A dust bin slides forward into a robot vacuum and must stop and seal against a fixed wall, through which dirty air enters it; design that wall, for 100,000 robots a year. Taking the wall's rear face, the centre line and the floor as datum, the bin stops 2.7 mm behind with up to 20 N, squeezing a 4 mm foam seal, and its inlet is 86 mm wide from z 23 to 41; chassis slots, 2.85 mm wide at their top at z 36 and 2.4 mm at their foot, hold the wall's ends between 92.4 and 98.4 mm from the centre, from z 13 up, a duct closes it above at z 49, and two ribs of that duct back it 63 mm to each side. In front a silicone bellows ends in a cuff 1.4 mm thick, and below, a floating guard between 81 mm right and 92 mm left rises to z 17, and within 43 mm of the centre to z 19.6 from 2.7 mm in front of the datum on.

Everything here meets a flat face, so the part is a 2.2 mm plate of PC-ABS, 196 mm wide, that drops into the chassis slots and needs no screws.

Its opening is 87.2 x 18 mm. Round it a rim stands 0.6 mm proud in front, which makes room for a groove 1.8 mm deep and still leaves 1 mm behind it. The groove is 1.1 mm wide and squeezes the bellows' cuff by 0.3 mm.

Two 3 mm pegs on the rear face are 2.7 mm long and stop the bin before the foam is crushed flat. They stand 63 mm to each side, in line with the duct's ribs, so what they take of the 20 N goes straight through and doesn't bend the plate. The foam's share, some 6 N with a soft foam of 5 kPa, presses round the opening between the ribs; it bends the strip below the opening by a few tenths of a millimetre, which the 1.3 mm squeeze makes up for.

The lower edge is at z 18 between two 4 mm feet, and clears the guard below it by 1 mm at its highest. The guard's higher part then stands 0.5 mm in front of the plate and only 0.3 mm under the rim, whose lower edge is at z 19.9. The strip's bend under the foam takes most of that 0.5 mm, and creep may take the rest, so as drawn the guard can rub on the plate. The plate's front must be cut back by 0.5 mm between its lower edge and the rim, 45 mm to each side of the centre: that makes the gap 1 mm before the bend, and costs the strip only a tenth of its stiffness. All features point forward or back, so a mould without slides makes it.

The model, in CadQuery:

```python
"""Duct mouth. Closes the bin's bay, and holds the bellows before the inlet. x runs across, y upward, z forward from its back."""

import cadquery as cq

WALL = 2.2
FLOOR = 3
DRAFT = 0.6
BELLY = 10
THROAT_Y = 43
DUCT_Z = 49
BULKHEAD = -58.3
MOUTH_Z = 18
MOUTH_HALF = 98
INLET_Z = (23, 41)
CUFF_GROOVE = 1.1
CUFF_DEPTH = 1.8
CUFF_WALL = 1
COLLAR, MOUTH_FACE = 2 * CUFF_WALL + CUFF_GROOVE, WALL + 0.6  # the rim that holds such a groove, and its face on the mouth
MOUTH_SEAT = (THROAT_Y + 0.6, *INLET_Z)
BIN_FRONT = -61


def opening(z, by=0):
    """A section of the way from the roller to the bin at height z, grown all round."""
    half, low, high = MOUTH_SEAT
    outline = cq.Sketch().rect(2 * (half + by), high - low + 2 * by).vertices().fillet(1.5 + by)
    return cq.Workplane("XY", origin=(0, (low + high) / 2, z)).placeSketch(outline)


foot = MOUTH_HALF - 4
notch = (
    cq.Workplane("XY")
    .box(2 * foot, MOUTH_Z, WALL, centered=(True, False, False))
    .edges("|Z")
    .fillet(1)
)
plate = (
    cq.Workplane("XY", origin=(0, BELLY + FLOOR, 0))
    .box(2 * MOUTH_HALF, DUCT_Z - BELLY - FLOOR, WALL, centered=(True, False, False))
    .edges("|Z")
    .fillet(1.5)
    .cut(notch)
    .cut(opening(0).extrude(WALL))
)

collar = (
    opening(WALL, COLLAR)
    .extrude(MOUTH_FACE - WALL, taper=DRAFT)
    .cut(opening(WALL).extrude(MOUTH_FACE - WALL, taper=-DRAFT))
)

# the groove round the opening that squeezes a cuff of the bellows
cuff_groove = (
    opening(MOUTH_FACE, CUFF_WALL + CUFF_GROOVE)
    .extrude(-CUFF_DEPTH, taper=DRAFT)
    .cut(opening(MOUTH_FACE, CUFF_WALL).extrude(-CUFF_DEPTH, taper=-DRAFT))
)

# the bin's stops
stops = (
    cq.Workplane("XY")
    .pushPoints([(side * 63, DUCT_Z - 5) for side in (1, -1)])
    .circle(3 / 2)
    .extrude(BIN_FRONT - BULKHEAD, taper=5)
)

result = plate.union(collar).cut(cuff_groove).union(stops)
```
